The water tank of a robot mop is filled through a hole in its top. The plug is opened by wet fingers before most runs and must not get lost.

- Filling hole: 16 mm in diameter, through a plate 1.8 mm thick.
- A second hole, 3 mm in diameter, lies 24 mm to one side of it and may hold something captive.
- On the opposite side is a finger scoop, 3.2 mm deep and 16 mm wide, which starts 14 mm from the filling hole's centre.
- The tank slides into the robot with only 4.2 mm of room above the plate.
- The tank is 45 mm deep. A pump draws it empty, so air has to get in.
- No splashing out while driving or carrying.
- Tap water and mild cleaner.
- 300,000 a year.

Plug, pull tab and tether are one piece, pressed in silicone, which seals without a ring and strips off the mould's undercuts.

A hollow skirt, 1.4 mm thick, enters the hole. It is 16.3 mm across where it passes the plate, and a lip of 16.8 mm snaps in below. Because the skirt is thin, it folds in easily. A flange 22 mm wide covers the hole. All of it stands 1.8 mm high, well under the 4.2 mm available.

The tab reaches 20 mm from the centre, so 6 mm of it hang over the scoop for a fingertip. The tether is 3 mm wide and 1 mm thick. It ends in a barbed stud that stays in the small hole.

Air enters through a 0.8 mm vent. In plain water surface tension holds 4 × 0.072 / 0.0008 = 360 Pa there, or 37 mm of water, and less with cleaner. That stops splashes, but a full tank turned upside down will weep.

The model, in CadQuery:

```python
"""Filler plug. Vented, with a pull tab and a tether whose stud stays in the tank's top."""

import cadquery as cq

BOX_WALL = 1.8
FILLER_D = 16
TETHER = 24
PULL_TAB = (10, 20)

r = FILLER_D / 2

plug = (
    cq.Workplane("YZ")
    .polyline([
        (0.4, 0),
        (r - 1.25, 0),
        (r - 1.25, -4.5),
        (r - 0.4, -4.5),
        (r + 0.4, -2.8),
        (r + 0.4, -2.3),
        (r + 0.15, -BOX_WALL - 0.05),
        (r + 0.15, 0),
        (r + 3, 0),
        (r + 3, 1.8),
        (0.4, 1.8),
    ])
    .close()
    .revolve(360, (0, 0, 0), (0, 1, 0))
)

pull_tab = (
    cq.Workplane("XY")
    .center(0, (r + PULL_TAB[1]) / 2)
    .rect(PULL_TAB[0], PULL_TAB[1] - r)
    .extrude(1.8)
    .edges("|Z")
    .fillet(2)
)

tether = (
    cq.Workplane("XY")
    .center(0, -(TETHER + r) / 2)
    .rect(3, TETHER - r)
    .extrude(1)
)

stud = (
    cq.Workplane("YZ", origin=(0, -TETHER, 0))
    .polyline([
        (0, -4.6),
        (0.9, -4.6),
        (2.1, -2.3),
        (2.1, -BOX_WALL - 0.05),
        (1.7, -BOX_WALL - 0.05),
        (1.7, 0),
        (3.2, 0),
        (3.2, 1.8),
        (0, 1.8),
    ])
    .close()
    .revolve(360, (0, 0, 0), (0, 1, 0))
)

result = plug.union(pull_tab).union(tether).union(stud)
```
